- Hollow pivot on one side of a tilting camera drum.
- Datum: x outward along the tilt axis, from the drum's middle.
- The drum's nylon lid lies between x 27 and 33, and can be bored and recessed to suit. Cameras stand inside it.
- Bearing: 15 mm bore, 24 mm outside, from x 36 to 41, held in a fixed arm. The pivot must slide into it as the arm is put on.
- A camera lead 3 mm thick passes through the middle, in a nylon bush 9 mm across, and twists as the drum tilts through 110°.
- Load: half of a 0.6 kg drum at 4 g, 12 N.
- Salt air; 12 a year.

With 12 N on it, strength decides nothing here; fit and room for the lead do. The journal has to be round and true to the bearing, which a printed lid cannot offer, so the pivot is a separate turned piece of 6061-T6, anodised.

The journal is 14.98 mm, 0.02 under the bearing's bore, with a 0.5 mm chamfer so that it finds the bearing during assembly. The 9 mm bore takes the bush and still leaves a 3 mm wall.

A flange of 22 x 2 mm sits in a recess on the inside of the lid. It squares the pivot to the lid, gives the glue more area, and cannot be pulled out through the hole. The whole is 15 mm long: it starts flush with the lid's inner face and ends at x 42, 1 mm past the bearing. Journal, flange and bore are turned in one chucking, so they run true to each other.

The model, in CadQuery:

```python
"""Trunnion. z runs outward along the tilt axis; z = 0 is the lid's inner face, at x 27."""

import cadquery as cq

DRUM_X = 33
LID_T = 6
TRUNNION_D = 15
TRUNNION_BORE = 9
BEARING_W = 5
BEARING_X = 36
TRUNNION_FLANGE, TRUNNION_L, TRUNNION_PLAY = (22, 2), BEARING_X + BEARING_W + 1 - (DRUM_X - LID_T), 0.02

(flange, flange_t), length = TRUNNION_FLANGE, TRUNNION_L
pin = (
    cq.Workplane("XY")
    .circle(flange / 2)
    .extrude(flange_t)
    .faces(">Z")
    .workplane()
    .circle((TRUNNION_D - TRUNNION_PLAY) / 2)
    .extrude(length - flange_t)
    .faces(">Z")
    .edges()
    .chamfer(0.5)
    .faces(">Z")
    .workplane()
    .hole(TRUNNION_BORE)
)

result = pin
```
